Last gear and output shaft of a servo, as one piece; 1.77 N·m at stall, 50,000 a year, greased. Heights are from the servo's rear face, along the shaft's axis.

- Lower bearing, 5 × 9 × 2.5 mm, from 27.4 to 29.9 on a fixed spigot: its outer ring turns with this part.
- Upper bearing, 6 × 10 × 2.5 mm, from 38.7 to 41.2: its inner ring turns. Leave 0.2 mm end float.
- Driving pinion: 12 teeth, module 0.4, shift +0.4, from 31.1 to 35.0, at 10.6 mm centres, ratio 41 : 12.
- On the pinion's axis, a 15.7 mm wheel turns between 34.8 and 37.0, and a 4.47 mm pinion reaches up to 31.2.
- Sensor coupler: base 5.48 mm across with flats at 4.28 mm, 1 mm thick, from 30.3, pressed into its seat with 0.08 mm. Its two fingers, 3.94 mm across their corners, reach 32.9. The sensor's 2.5 mm shaft reaches 33.3.
- Horn: 25-tooth spline, 5.9 mm across, shaft end at 46.5, M3 screw.

The tooth force is 1.77 / 0.0082 = 216 N, about 450 MPa at the roots, so the steel is of the 16MnCr5 kind, from MIM-8620 feedstock, with case-hardened teeth. Metal injection moulding forms the teeth, the spline and the flatted coupler seat deep inside the hub together.

The lower bearing sits in a 13 mm hub, which leaves 2 mm of wall. Both seats are ground for a sliding fit, 9.01 and 5.99 mm.

The large wheel comes within 2.74 mm of the axis, so a 4.8 mm neck is turned from 34.6 to 37.3. It is solid there and sees 82 MPa in torsion. The M3 thread is also cut on the lathe.

The gear's tips, at 8.44 mm radius, overlap the small pinion below by 0.075 mm, and at the ends of the floats their heights overlap too. A 0.6 mm chamfer under the tips clears it. Above the coupler's base, a 4 mm pocket gives its fingers and the sensor shaft room.

The part in build123d (millimetres):

```python
"""Output gear."""

import math
from build123d import *

LEAD_IN = 0.3
HORN_EDGE = 0.2
DRIVEN_FACE, DRIVEN_H = 48, 5.5
CENTRE_THREAD = 3
SPLINE = dict(module=0.22, teeth=25, shift=-0.1, angle=30)  # 25T servo spline, 5.9 across
SPLINE_L = 4
RING_PLAY = 0.01
OUTPUT_FLOAT = 0.2
OUTPUT_WHEEL = dict(module=0.4, teeth=41, shift=-0.4)
BACKLASH = 0.02  # off the teeth of each gear
GEAR_EDGE = 0.1
UPPER_BEARING = dict(bore=6, outer=10, width=2.5)  # MR106
LOWER_BEARING = dict(bore=5, outer=9, width=2.5)  # MR95
JOURNAL_D, BEARING_SEAT_D = UPPER_BEARING["bore"] - RING_PLAY, LOWER_BEARING["outer"] + RING_PLAY
LOWER_BEARING_Z, UPPER_BEARING_Z = 27.4, 38.7
SPIGOT_TOP, COVER_SHOULDER = LOWER_BEARING_Z + LOWER_BEARING["width"], UPPER_BEARING_Z + UPPER_BEARING["width"]
HUB_SHOULDER, COLLAR_TOP = SPIGOT_TOP + OUTPUT_FLOAT / 2, UPPER_BEARING_Z - OUTPUT_FLOAT / 2
OUTPUT_HUB_D, OUTPUT_TEETH_Z, OUTPUT_FACE = 13, 31, 3.5
OUTPUT_TEETH_TOP = OUTPUT_TEETH_Z + OUTPUT_FACE
OUTPUT_TEETH_EDGE = 0.6  # chamfer under the tips, which clears the 4.47 mm pinion at both ends of their floats
NECK_D, NECK_Z, NECK_TOP, COLLAR_D = 4.8, OUTPUT_TEETH_TOP + GEAR_EDGE, 37.3, 6.8
INNER_RELIEF_D, INNER_RELIEF = 8, 0.3
SHAFT_END = DRIVEN_FACE - DRIVEN_H + SPLINE_L
SPLINE_RUN, ROOT_R = SPLINE_L + 0.3, 0.5
SHAFT_THREAD_L, SHAFT_DRILL_D, SHAFT_DRILL_L = 5.3, 2.5, 6.3
COUPLER_Z = HUB_SHOULDER + INNER_RELIEF
COUPLER_SEAT_D, COUPLER_FLATS, COUPLER_BASE = 5.4, 4.2, 1
POCKET_D, POCKET_DEPTH = 4, 3.3
ON_BASE = (Align.CENTER, Align.CENTER, Align.MIN)


def polar(radius, angle):
    return radius * math.cos(angle), radius * math.sin(angle)


def tip_d(gear):
    return gear["module"] * (gear["teeth"] + 2 + 2 * gear["shift"])


def root_d(gear):
    return gear["module"] * (gear["teeth"] - 2.5 + 2 * gear["shift"])


def half_tooth(gear, radius, thinner):
    """Half the angle that an involute tooth takes up at this radius."""
    pressure, pitch_r = math.radians(gear.get("angle", 20)), gear["module"] * gear["teeth"] / 2
    local = math.acos(min(1, pitch_r * math.cos(pressure) / radius))
    thickness = gear["module"] * (math.pi / 2 + 2 * gear["shift"] * math.tan(pressure)) - thinner
    return thickness / 2 / pitch_r + math.tan(pressure) - pressure - math.tan(local) + local


def gear_sketch(gear):
    """Involute teeth with rounded roots; one tooth points along +x."""
    tip, root, step = tip_d(gear) / 2, root_d(gear) / 2, 2 * math.pi / gear["teeth"]
    foot = root + 0.2 * gear["module"]
    flank = [(r, half_tooth(gear, r, BACKLASH)) for r in (foot, (foot + tip) / 2, tip)]
    rise, fall = ([polar(r, side * half) for r, half in flank] for side in (-1, 1))
    with BuildLine(mode=Mode.PRIVATE) as tooth:
        ThreePointArc(*rise)
        ThreePointArc(rise[2], (tip, 0), fall[2])
        ThreePointArc(*fall[::-1])
        ThreePointArc(fall[0], polar(root, step / 2), polar(foot, step - flank[0][1]))
    with BuildSketch() as sketch:
        make_face([edge.rotate(Axis.Z, math.degrees(k * step)) for k in range(gear["teeth"]) for edge in tooth.edges()])
    return sketch.sketch


def flatted(d, flats):
    """A round with two flats, which face along x."""
    with BuildSketch() as sketch:
        Circle(d / 2)
        Rectangle(flats, 2 * d, mode=Mode.INTERSECT)
    return sketch.sketch


def half_section(corners):
    """The face to revolve about z, from its (radius, z) corners."""
    with BuildSketch(Plane.XZ) as sketch:
        Polygon(*corners, align=None)
    return sketch.sketch


def rims(part, z, radius):
    """The circular edges of this radius at this height."""
    return part.edges().filter_by(GeomType.CIRCLE).filter_by(lambda e: abs(e.radius - radius) < 0.03 and abs(e.arc_center.Z - z) < 1e-3)


def tooth_gaps(gear):
    with BuildSketch() as sketch:
        Circle(tip_d(gear) / 2 + gear["module"])
        add(gear_sketch(gear), mode=Mode.SUBTRACT)
    return sketch.sketch


def output_blank(stock=0):
    """The output gear before its neck and thread are cut, with stock left on both bearing seats."""
    hub, tip, spline = OUTPUT_HUB_D / 2, tip_d(OUTPUT_WHEEL) / 2, tip_d(SPLINE) / 2
    journal, seat = JOURNAL_D / 2 + stock, BEARING_SEAT_D / 2 - stock
    recess = [(0, COUPLER_Z), (INNER_RELIEF_D / 2, COUPLER_Z), (INNER_RELIEF_D / 2, HUB_SHOULDER), (seat, HUB_SHOULDER), (seat, LOWER_BEARING_Z + LEAD_IN), (seat + LEAD_IN, LOWER_BEARING_Z)]
    outside = [(hub - HORN_EDGE, LOWER_BEARING_Z), (hub, LOWER_BEARING_Z + HORN_EDGE), (hub, OUTPUT_TEETH_Z),
               (tip - OUTPUT_TEETH_EDGE, OUTPUT_TEETH_Z), (tip, OUTPUT_TEETH_Z + OUTPUT_TEETH_EDGE), (tip, OUTPUT_TEETH_TOP),
               (COLLAR_D / 2, OUTPUT_TEETH_TOP), (COLLAR_D / 2, COLLAR_TOP), (journal, COLLAR_TOP), (journal, COVER_SHOULDER), (spline, COVER_SHOULDER + LEAD_IN),
               (spline, SHAFT_END - LEAD_IN), (spline - LEAD_IN, SHAFT_END), (0, SHAFT_END)]
    with BuildPart() as blank:
        revolve(half_section(recess + outside), Axis.Z)
        fillet(rims(blank.part, OUTPUT_TEETH_Z, hub), ROOT_R)
        # Seat for the coupler's base, and a pocket in which its fingers stand free
        extrude(Pos(Z=COUPLER_Z) * flatted(COUPLER_SEAT_D, COUPLER_FLATS), COUPLER_BASE, mode=Mode.SUBTRACT)
        with Locations((0, 0, COUPLER_Z)):
            Cylinder(POCKET_D / 2, POCKET_DEPTH, align=ON_BASE, mode=Mode.SUBTRACT)
        fillet(rims(blank.part, COUPLER_Z + POCKET_DEPTH, POCKET_D / 2), LEAD_IN)
        extrude(Pos(Z=OUTPUT_TEETH_Z) * tooth_gaps(OUTPUT_WHEEL), OUTPUT_FACE, dir=(0, 0, 1), mode=Mode.SUBTRACT)
        extrude(Pos(Z=SHAFT_END) * tooth_gaps(SPLINE), SPLINE_RUN, dir=(0, 0, -1), mode=Mode.SUBTRACT)
    return blank.part


with BuildPart() as gear:
    add(output_blank())
    with BuildSketch(Plane.XZ):  # neck, in which the 15.7 mm wheel runs
        with Locations((NECK_D / 2, NECK_Z)):
            RectangleRounded(NECK_D / 2, NECK_TOP - NECK_Z, ROOT_R, align=Align.MIN)
    revolve(axis=Axis.Z, mode=Mode.SUBTRACT)
    with Locations((0, 0, SHAFT_END)):
        Hole(CENTRE_THREAD / 2, SHAFT_THREAD_L)
        Hole(SHAFT_DRILL_D / 2, SHAFT_DRILL_L)

result = gear.part
```
